A robot's hollow lower arm has two round openings, left by its casting core. Each has to be closed, and the robot's cables must be held at the same two places.

- Opening: 70 mm across, in a flat round boss of 112 mm, with four M6 threads on a 92 mm circle.
- Cable clamp: foot 36 × 62 mm and 7 mm thick, centred over the opening, with two M5 × 12 screws 50 mm apart. There is no access from behind once the opening is shut.
- The arm's hollow is empty, so keeping out dirt is enough.
- Cable pull 100 N while the arm swings.
- Two per robot, 600 a year.

One disc can do both jobs. It is laser cut from S235, 112 mm across to match the boss, and painted.

Nobody can hold a nut behind it, so the clamp's two M5 holes are tapped in the disc itself. That sets the thickness: an M5 × 12 screw through a 7 mm foot has 5 mm left, so 5 mm plate uses all of it and gives one diameter of thread. Thinner plate would waste thread on a joint that is shaken all day.

Four 6.6 mm holes on the 92 mm circle stand at 45° to the clamp's screws. The M6 heads then clear the clamp's foot by more than 9 mm, and the cover can come off with its clamp still on. The hollow needs no seal, so the disc lies metal to metal.

CAD program (build123d, mm):

```python
"""Arm cover."""

import math
from typing import NamedTuple
from build123d import *

def top(z, x=0, y=0, turn=0):
    return Plane((x, y, z), x_dir=(*polar(1, turn), 0), z_dir=(0, 0, 1))


def polar(r, angle):
    return r * math.cos(math.radians(angle)), r * math.sin(math.radians(angle))


def circle_of(r, count, start=None):
    start = 180 / count if start is None else start
    return tuple(polar(r, start + k * 360 / count) for k in range(count))


def grid(x, y):
    return tuple(dict.fromkeys((i * x / 2, j * y / 2) for i, j in ((1, 1), (-1, 1), (-1, -1), (1, -1))))


CLEAR = {3: 3.4, 4: 4.5, 5: 5.5, 6: 6.6, 8: 9, 10: 11, 12: 13.5, 16: 17.5}


class Sheet(NamedTuple):
    """A sheet piece in the flat: corners (x, y, radius), holes (x, y, d), tapped holes, bends (x, angle), windows, engraved tick."""
    t: float
    corners: tuple
    holes: tuple = ()
    tapped: tuple = ()
    bends: tuple = ()
    windows: tuple = ()
    tick: tuple = ()


def box_corners(x0, x1, y0, y1, r):
    return (x0, y0, r), (x1, y0, r), (x1, y1, r), (x0, y1, r)


def round_corners(d):
    return box_corners(-d / 2, d / 2, -d / 2, d / 2, d / 2)


def holes_for(spots, d, x=0):
    return tuple((x + u, v, d) for u, v in spots)


COVER_D = 112
COVER_SPOTS = circle_of(46, 4)
CLAMP_SPOTS = grid(0, 50)
BRACKET_T = 5
BEND_K = 0.38
TICK = 0.3
ARM_COVER = Sheet(BRACKET_T, round_corners(COVER_D), holes_for(COVER_SPOTS, CLEAR[6]), holes_for(CLAMP_SPOTS, 5))


def corner_arcs(corners):
    """For each corner (x, y, radius): where its rounding starts, its middle, and where it ends."""
    arcs = []
    for before, (x, y, *r), after in zip(corners[-1:] + corners[:-1], corners, corners[1:] + corners[:1]):
        here = Vector(x, y)
        back, on = (Vector(*before[:2]) - here).normalized(), (Vector(*after[:2]) - here).normalized()
        half, r = math.radians(back.get_angle(on)) / 2, r[0] if r else 0
        arcs.append((here + back * (r / math.tan(half)), here + (back + on).normalized() * (r / math.sin(half) - r), here + on * (r / math.tan(half))))
    return arcs


def arc_face(arcs):
    edges = []
    for (start, middle, end), following in zip(arcs, arcs[1:] + arcs[:1]):
        if (end - start).length > 1e-6:
            edges.append(Edge.make_three_point_arc(start, middle, end))
        if (following[0] - end).length > 1e-6:
            edges.append(Edge.make_line(end, following[0]))
    face = Face(Wire(edges))
    return face if face.normal_at().Z > 0 else -face


def outline(*corners):
    """A polygon whose corners (x, y, radius) are rounded."""
    return arc_face(corner_arcs(corners))


def belt(*circles, inset=0):
    """The outline that runs anticlockwise round circles (x, y, radius); a negative radius is a hollow."""
    circles = [(Vector(x, y), r - inset) for x, y, r in circles]
    normals = []
    for (a, ra), (b, rb) in zip(circles, circles[1:] + circles[:1]):
        normals.append(math.degrees(math.atan2((b - a).Y, (b - a).X) - math.acos((ra - rb) / (b - a).length)))
    arcs = []
    for (centre, r), start, end in zip(circles, normals[-1:] + normals[:-1], normals):
        sweep = (end - start) % 360 if r > 0 else -((start - end) % 360)
        arcs.append(tuple(centre + Vector(*polar(r, start + sweep * k)) for k in (0, 0.5, 1)))
    return arc_face(arcs)


def prism(face, plane, length, taper=0):
    """The sketch on that plane, extruded along its normal (against it if the length is negative)."""
    face = plane * face if length > 0 else -(plane * face)
    way = plane.z_dir * length
    return Solid.extrude_taper(face, way, taper) if taper else Solid.extrude(face, way)


def remove(*solids):
    add(list(solids), mode=Mode.SUBTRACT)


def bend_zone(sheet, x, angle):
    half = math.radians(abs(angle)) * sheet.t * (1 + BEND_K) / 2
    return x - half, x + half, Axis((x - half, 0, 2 * sheet.t if angle > 0 else -sheet.t), (0, -math.copysign(1, angle), 0))


def fold(sheet, x):
    """Where the flat at x comes to lie; the inner radius of all bends is one thickness."""
    place = Location()
    for at, angle in sheet.bends:
        start, end, axis = bend_zone(sheet, at, angle)
        if x > start + 1e-6:
            place = place * Pos(axis.position) * Rot(0, -angle, 0) * Pos(-axis.position) * Pos(start - end, 0, 0)
    return place


sheet = ARM_COVER

with BuildSketch() as flat:
    add(outline(*sheet.corners))
    for x, y, d in sheet.holes + sheet.tapped:
        with Locations((x, y)):
            Circle(d / 2, mode=Mode.SUBTRACT)
    for window in sheet.windows:
        add(outline(*window), mode=Mode.SUBTRACT)
between = lambda a, b: (flat.face() & outline(*box_corners(a, b, -500, 500, 0))).face()
with BuildPart() as piece:
    done = -500
    for at, angle in sheet.bends:
        start, end, axis = bend_zone(sheet, at, angle)
        add(fold(sheet, start) * prism(between(done, start), top(0), sheet.t))
        across = between(start, end).bounding_box()
        section = Plane.YZ.offset(start) * outline(*box_corners(across.min.Y, across.max.Y, 0, sheet.t, 0))
        add(fold(sheet, start) * Solid.revolve(section, abs(angle), axis))
        done = end
    add(fold(sheet, done) * prism(between(done, 500), top(0), sheet.t))
    if sheet.tick:
        (x0, y0), (x1, y1) = sheet.tick
        remove(fold(sheet, x0) * prism(belt((x0, y0, TICK / 2), (x1, y1, TICK / 2)), top(sheet.t), -TICK))

result = piece.part
```
